Design the deck that carries the electronics of a round indoor robot. The datum is the robot's upright axis, with y to the rear and heights from the floor. It lies on two steel towers whose tops are at 202.5 mm, with M6 points at x = ±110, y = ±48 and ±82. Four posts over these towers carry the body and its 15 kg payload. Three more posts stand at (0, -125) and (±100, 180). Screw heads of 11.4 mm stick up at (±146, ±42).

On top go a motor driver (M4, x ±82, y -100 and -28), a computer (M4, x ±82, y 18 and 90) and a circuit board (M3, x ±85, y 124 and 204). The front and rear hatches each have two 3.4 mm pegs at x = ±86, height 188, whose shoulders stop at y = ±220. A docking sensor needs M3 points at x = ±30, height 158, on the rear face at y = 220. A battery 150 mm wide, with its top at 195, slides out forward underneath. Scanner screws at (±41, -191) are reached from below. The front base shell's two feet screw on top at (±148, -176), M4. Inside, the base shells have a radius of 247 mm. Cables come up from below. We need 1,500 a year.

The four main posts load the towers directly, so the sheet only has to carry the three lighter posts, the front base shell and boxes of a kilogram or less. I take 2.5 mm mild steel, laser-cut and bent, then powder coated. It needs no tool, and its weight sits low.

The hatch pegs and the docking sensor lie below the deck, so they get flanges bent down from the same sheet. Four ears, 16 mm wide, hold 3.8 mm peg holes, and their outer faces at y = ±220 take the shoulders when someone leans on a hatch. The ears stand 156 mm apart, which lets the 150 mm battery pass. A 76 mm flange in the rear middle carries the sensor.

A window of 200 x 58 mm in front lets a screwdriver up to the scanner. M4 points are press nuts, while M3 is tapped directly in the steel. Holes of 12 mm clear the screw heads, and six of 20 mm take grommets for cables. Two notched front corners leave room for the base shell's lugs.

CAD program (FreeCAD, mm):

```python
"""Middle deck. z = 0 is its underside, 202.5 mm above the floor; x and y are the robot's."""

import math
import FreeCAD as App
import Part
from FreeCAD import Vector

SHEET = 2.5  # decks and frames: steel in the base and aluminium higher up, which keeps the centre of mass low
CLEAR = {3: 3.4, 4: 4.5, 5: 5.5, 6: 6.6, 8: 9}  # clearance holes, ISO 273 medium
NUT_HOLE = {3: 4.2, 4: 5.4, 5: 6.4, 6: 8.75}  # for press nuts; in steel sheet M3 is tapped, as long as in a nut
HATCH_X = 82
HATCH_Y = 220
HATCH_PIN_X = 86
HATCH_PIN_Z = 188
DOCK_WINDOW_Z = 161
MID_Z, MID_X = 202.5, 162
MID_TOP = MID_Z + SHEET
FRONT_POSTS, REAR_POSTS = [(0, -125)], [(-100, 180), (100, 180)]
POST_X, BEAM_Y = 110, (-48, 82)  # the body stands on two cross beams, and their four posts over the towers
PEG_HOLE = 3.8
HEAD_HOLE = 12
TOWER_HEADS = [(POST_X, side * y) for side in (1, -1) for y in BEAM_Y]  # two take posts and two screws, so one tower serves both sides
LUG_SEAT = 8
MID_LUGS = [(148, 176)]
GROMMETS, GROMMET_HOLE = [(-87, -3), (87, -3), (-112, 140), (112, 140), (-140, 140), (140, 140)], 20
DRIVER, DRIVER_Y = (150, 96, 32), -64
COMPUTER, COMPUTER_Y = (150, 96, 52), 54  # a finger passes between it and the plugs on the circuit board
POWER_BOARD, POWER_BOARD_Y = (180, 90), 164
BOARD_EDGE = 5
SLIDE_X = 146
GUIDE_Y = 42


def outline(points):
    """A flat face through corners (x, y), or (x, y, radius) where they are rounded."""
    corners = [Vector(*p[:2]) for p in points]
    ends = []
    for k, (point, at) in enumerate(zip(points, corners)):
        if len(point) < 3:
            ends.append((at, None, at))
            continue
        back = (corners[k - 1] - at).normalize()
        on = (corners[(k + 1) % len(corners)] - at).normalize()
        half = back.getAngle(on) / 2
        reach = point[2] / math.tan(half)
        middle = at + (back + on).normalize() * (point[2] / math.sin(half) - point[2])
        ends.append((at + back * reach, middle, at + on * reach))
    edges = []
    for (start, middle, end), following in zip(ends, ends[1:] + ends[:1]):
        if middle is not None:
            edges.append(Part.Arc(start, middle, end).toShape())
        if (following[0] - end).Length > 1e-6:
            edges.append(Part.makeLine(end, following[0]))
    return Part.Face(Part.Wire(edges))


def oblong(x, y, r):
    return outline([(x[0], y[0], r), (x[1], y[0], r), (x[1], y[1], r), (x[0], y[1], r)])


def mirrored(half):
    """A whole outline from its right half."""
    return half + [(-p[0], *p[1:]) for p in half[::-1]]


def both_sides(points):
    return [(side * p[0], *p[1:]) for side in (-1, 1) for p in points]


def grid(size, at=(0, 0), inset=0):
    return [(at[0] + i * (size[0] / 2 - inset), at[1] + j * (size[1] / 2 - inset)) for i in (-1, 1) for j in (-1, 1)]


def along_z(face, start, end):
    return face.translated(Vector(0, 0, start)).extrude(Vector(0, 0, end - start))


def rod(at, way, d, length):
    return Part.makeCylinder(d / 2, length, Vector(*at), Vector(*way))


def holes(points, d, z=(-10, 20)):
    return [rod((*p[:2], z[0]), (0, 0, 1), d, z[1] - z[0]) for p in points]


def flange(at, out, up, width, height, t=SHEET):
    """A right-angled bend of radius t and its leg. at: the middle of the leg's outer face, level with the sheet's outer face."""
    section = outline([(-2 * t, 0), (0, 0, 2 * t), (0, height), (-t, height), (-t, t, t), (-2 * t, t)])
    out, up = Vector(*out), Vector(*up)
    across = out.cross(up)
    leg = section.extrude(Vector(0, 0, width))
    leg.Placement = App.Placement(Vector(*at) - across * (width / 2), App.Rotation(out, up, across, "ZXY"))
    return leg


def window(x, y, r=12, z=(-10, 20)):
    return along_z(oblong(x, y, r), *z)


def lug_notches(points, *sides):
    """What a deck gives up for the lugs' roots."""
    return [window((x - 12, x + 12), sorted((side * (y + LUG_SEAT), side * 300)), 2) for side in sides for x, y in both_sides(points)]


GUIDES = both_sides([(SLIDE_X, -GUIDE_Y), (SLIDE_X, GUIDE_Y)])
CASE_SCREWS = [p for size, y in ((DRIVER, DRIVER_Y), (COMPUTER, COMPUTER_Y)) for p in grid((size[0] + 14, size[1] - 24), (0, y))]
POWER_SCREWS = grid(POWER_BOARD, (0, POWER_BOARD_Y), BOARD_EDGE)
DOCK_EARS = 30
DECK_POSTS = FRONT_POSTS + REAR_POSTS


def lug_screws(points, *sides):
    return [(x, side * y) for side in sides for x, y in both_sides(points)]


edge, lip = HATCH_Y - 2 * SHEET, HATCH_X + 13
deck = along_z(outline(mirrored([(lip + 8, -edge, 4), (MID_X, -178, 8), (MID_X, 178, 8), (lip + 8, edge, 4)])), 0, SHEET)
flanges = [flange((0, HATCH_Y, SHEET), (0, 1, 0), (0, 0, -1), 2 * DOCK_EARS + 16, MID_TOP - DOCK_WINDOW_Z + 14)]
flanges += [flange((x, side * HATCH_Y, SHEET), (0, side, 0), (0, 0, -1), 16, 28) for x in (-HATCH_PIN_X, HATCH_PIN_X) for side in (-1, 1)]  # the pack passes between them
deck = deck.multiFuse(flanges).removeSplitter()

cuts = [rod((x, -250, HATCH_PIN_Z - MID_Z), (0, 1, 0), PEG_HOLE, 500) for x in (-HATCH_PIN_X, HATCH_PIN_X)]
cuts += [rod((x, 210, DOCK_WINDOW_Z - MID_Z - 3), (0, 1, 0), 3, 20) for x in (-DOCK_EARS, DOCK_EARS)]
cuts += [window((-100, 100), (-200, -142)), *lug_notches(MID_LUGS, -1)]
cuts += holes(DECK_POSTS + both_sides(TOWER_HEADS), CLEAR[6]) + holes(GUIDES, HEAD_HOLE) + holes(GROMMETS, GROMMET_HOLE)
cuts += holes(CASE_SCREWS + lug_screws(MID_LUGS, -1), NUT_HOLE[4]) + holes(POWER_SCREWS, 3)

result = deck.cut(cuts)
Part.show(result)
```
